- Closes a small quadcopter from below: guards the propellers' lower side, carries two radio units, and takes the landings of a 250 g craft.
- Datum: midway between the rotors, x across, y aft, in mm.
- Propellers, 50 across, turn above it at (±44, ±29) and must come off downward past it.
- Posts above, M2 threads: (±72.8, ±32.5), (±44, 0), (±12.5, 38.5), (±6.5, -33).
- Video transmitter on top: M2 screws from below at (±10, -23) and (±10, -3), heads flush.
- Receiver 18 x 11, stuck on at (0, 22).
- Two upright tabs, 4 x 5, at (±11.7, -35).
- Foam pads 3 wide go under the outer corners.
- The electronics above need cooling air.
- A 100 N shove on the edge may leave no bend. Mass is critical. Yearly need: 100.

A propeller has to drop through, so each ring is open, with a 53 mm bore and no spokes. That leaves 1.5 mm all round a 50 mm propeller. The band is 4.5 mm wide, which gives the 3 mm foam pads a seat.

I rout the plate from 2.5 mm 7075-T6, whose high yield strength lets a thin ring spring back from the shove. To save mass the underside is pocketed 1.8 mm deep, down to a 0.7 mm skin with 0.9 mm ribs along the edges. The free arcs at the front and rear corners stay solid, because landings and knocks arrive there. Round the posts and the transmitter's screws the full thickness also remains.

Three windows in the middle, 12 x 22, 16 x 12 and 13 x 11 mm, let air up to the electronics. The transmitter's holes are countersunk from below to 4.5 mm, so no head stands out.

CAD program (CadQuery, mm):

```python
"""Lower plate."""

import math
import cadquery as cq

LOWER_T = 2.5
RIB, SKIN, POCKET_R = 0.9, 0.7, 1  # pockets in the underside help to keep the craft under 250 g; a ring yields at 150 N
LAND_R = 2.8
LEAST_POCKET = 20
ROTOR_X, ROTOR_Y = 44, 29
RING_R, BORE_R = 31, 26.5
WEB_R = 22  # hollow of the web between the rings of one side
DECK_FRONT, DECK_REAR, DECK_HALF = -42.5, 47, 30
BOSS_R = 3.5  # the ring swells round each corner post
POST_REACH, POST_ANGLE = 29, 7
GUSSET_X, GUSSET_R, GUSSET_TIP = 19.3, 32.3, 27  # three-cornered window between the rings
INSIDE_R = 1  # smallest inside corner that the router leaves
NOSE_NOTCH = (18, 3)
M2_CLEAR = 2.2
M2_SINK = 4.5
LOWER_WINDOWS = [(0, -13, 12, 22), (0, 7, 16, 12), (0, 37.5, 13, 11)]  # cooling air
WINDOW_R = 3
REAR_POST, NOSE_POST = (12.5, 38.5), (6.5, -33)  # the nose pair holds the plate shut on the upright tabs, which belong to the camera's two cheeks
CORNER_POST = (ROTOR_X + POST_REACH * math.cos(math.radians(POST_ANGLE)), ROTOR_Y + POST_REACH * math.sin(math.radians(POST_ANGLE)))
SIDES = (-1, 1)
POSTS = [*((sx * CORNER_POST[0], sy * CORNER_POST[1]) for sx in SIDES for sy in SIDES), *((sx * x, y) for x, y in ((ROTOR_X, 0), REAR_POST, NOSE_POST) for sx in SIDES)]
PIVOT_Y = -49.5
CHEEK_T, CHEEK_IN = 4, 9.7
CHEEK_R = 1.5
TAB_Y = 14.5
TAB_L = 5
TAB_PLAY = 0.2
VTX_Y = -13
VTX_PATTERN = 20


def polar(radius, angle, about=(0, 0)):
    return (about[0] + radius * math.cos(math.radians(angle)), about[1] + radius * math.sin(math.radians(angle)))


def square(pitch, y=0):
    return [(sx * pitch / 2, y + sy * pitch / 2) for sx in SIDES for sy in SIDES]


VTX_SCREWS = square(VTX_PATTERN, VTX_Y)


def rounded(x, y, width, length, radius):
    return cq.Workplane(origin=(x, y, 0)).rect(width, length).extrude(LOWER_T).edges("|Z").fillet(radius)


def offset(prisms, amount):
    """Plate-thick prisms, grown sideways by the amount and joined."""
    grown = cq.Workplane()
    for face in prisms.faces(">Z").vals():
        for wire in face.outerWire().offset2D(amount):
            grown.add(cq.Solid.extrudeLinear(wire, [], cq.Vector(0, 0, -LOWER_T)))
    return grown.combine()


def guard_body():
    """The plate before its openings are cut: four rings and the deck."""
    hub = (ROTOR_X, ROTOR_Y)
    swell = math.degrees(math.acos((RING_R - BOSS_R) / POST_REACH))
    web = math.degrees(math.asin(ROTOR_Y / (RING_R + WEB_R)))
    web_centre = polar(RING_R + WEB_R, -web, hub)
    waist = (web_centre[0] - WEB_R, 0)
    before, after = POST_ANGLE - swell, POST_ANGLE + swell
    deck = cq.Workplane(origin=(0, DECK_FRONT, 0)).box(2 * DECK_HALF, DECK_REAR - DECK_FRONT, LOWER_T, centered=(True, False, False))
    return (
        cq.Workplane()
        .moveTo(*waist)
        .threePointArc(polar(WEB_R, 180 - web / 2, web_centre), polar(RING_R, -web, hub))
        .threePointArc(polar(RING_R, (before - web) / 2, hub), polar(RING_R, before, hub))
        .lineTo(*polar(BOSS_R, before, CORNER_POST))
        .threePointArc(polar(BOSS_R, POST_ANGLE, CORNER_POST), polar(BOSS_R, after, CORNER_POST))
        .lineTo(*polar(RING_R, after, hub))
        .threePointArc(polar(RING_R, (after + 180) / 2, hub), polar(RING_R, 180, hub))
        .lineTo(0, ROTOR_Y)
        .lineTo(0, 0)
        .close()
        .extrude(LOWER_T)
        .mirror("XZ", union=True)
        .mirror("YZ", union=True)
        .union(deck)
        .edges("|Z")
        .filter(lambda e: min(abs(e.Center().y - DECK_FRONT), abs(e.Center().y - DECK_REAR)) < 0.01)
        .fillet(INSIDE_R)
        .cut(rounded(0, DECK_FRONT, NOSE_NOTCH[0], 2 * NOSE_NOTCH[1], CHEEK_R))
    )


def openings_body():
    """Bores, air windows, the three-cornered windows and the slots for the upright tabs."""
    gusset = (
        cq.Workplane(origin=(GUSSET_X, 0, 0))
        .box(ROTOR_X - GUSSET_X, ROTOR_Y, LOWER_T, centered=(False, True, False))
        .cut(cq.Workplane(origin=(ROTOR_X, ROTOR_Y, 0)).circle(GUSSET_R).extrude(LOWER_T))
        .cut(cq.Workplane(origin=(ROTOR_X, -ROTOR_Y, 0)).circle(GUSSET_R).extrude(LOWER_T))
        .edges("|Z")
        .fillet(INSIDE_R)
    )
    slot = (
        cq.Workplane()
        .rect(CHEEK_T + TAB_PLAY, TAB_L + TAB_PLAY)
        .extrude(LOWER_T)
        .rarray(CHEEK_T + TAB_PLAY - 1.3 * INSIDE_R, TAB_L + TAB_PLAY - 1.3 * INSIDE_R, 2, 2)
        .circle(INSIDE_R)  # corner reliefs
        .extrude(LOWER_T)
    )
    openings = cq.Workplane().rarray(2 * ROTOR_X, 2 * ROTOR_Y, 2, 2).circle(BORE_R).extrude(LOWER_T)
    openings = openings.union(gusset).union(gusset.mirror("YZ"))
    for sx in SIDES:
        openings = openings.union(slot.translate((sx * (CHEEK_IN + CHEEK_T / 2), PIVOT_Y + TAB_Y, 0)))
    for x, y, width, length in LOWER_WINDOWS:
        openings = openings.union(rounded(x, y, width, length, WINDOW_R))
    return openings


def lands_body():
    """The free arcs, which the craft lands on, stay solid."""
    return (
        cq.Workplane()
        .pushPoints([*POSTS, *VTX_SCREWS, (GUSSET_TIP, 0)])
        .circle(LAND_R)
        .extrude(LOWER_T)
        .pushPoints([(0, REAR_POST[1]), (0, VTX_Y + VTX_PATTERN / 2)])
        .rect(2 * (GUSSET_X + LAND_R), RIB)
        .extrude(LOWER_T)
        .pushPoints([(GUSSET_X + RING_R, sy * (CORNER_POST[1] + RING_R / 2)) for sy in SIDES])
        .rect(2 * RING_R, RING_R)
        .extrude(LOWER_T)
    )


def pockets_body(guard, openings, lands):
    """Each half of the plate less the lands, a spine and a rib along each edge, as far as a cutter of POCKET_R gets."""
    reach = RIB + POCKET_R
    half = cq.Workplane(origin=(RIB / 2 + POCKET_R, 0, 0)).box(3 * ROTOR_X, 3 * ROTOR_X, LOWER_T, centered=(False, True, False))
    centres = offset(guard, -reach).cut(offset(openings, reach)).cut(offset(lands, POCKET_R)).intersect(half)
    cells = centres.solids().filter(lambda cell: cell.Volume() > LEAST_POCKET * LOWER_T)
    return offset(cells, POCKET_R).mirror("YZ", union=True).translate((0, 0, -SKIN))


guard, openings = guard_body(), openings_body()
plate = guard.cut(openings).cut(pockets_body(guard, openings, lands_body()))
plate = plate.faces(">Z").workplane(origin=(0, 0, 0)).pushPoints(POSTS).hole(M2_CLEAR)

# the screws of the video transmitter are sunk into the underside
underside = cq.Workplane(cq.Plane(origin=(0, 0, 0), xDir=(1, 0, 0), normal=(0, 0, -1)))
plate = plate.copyWorkplane(underside).pushPoints([(x, -y) for x, y in VTX_SCREWS]).cskHole(M2_CLEAR, M2_SINK, 90)

result = plate
```
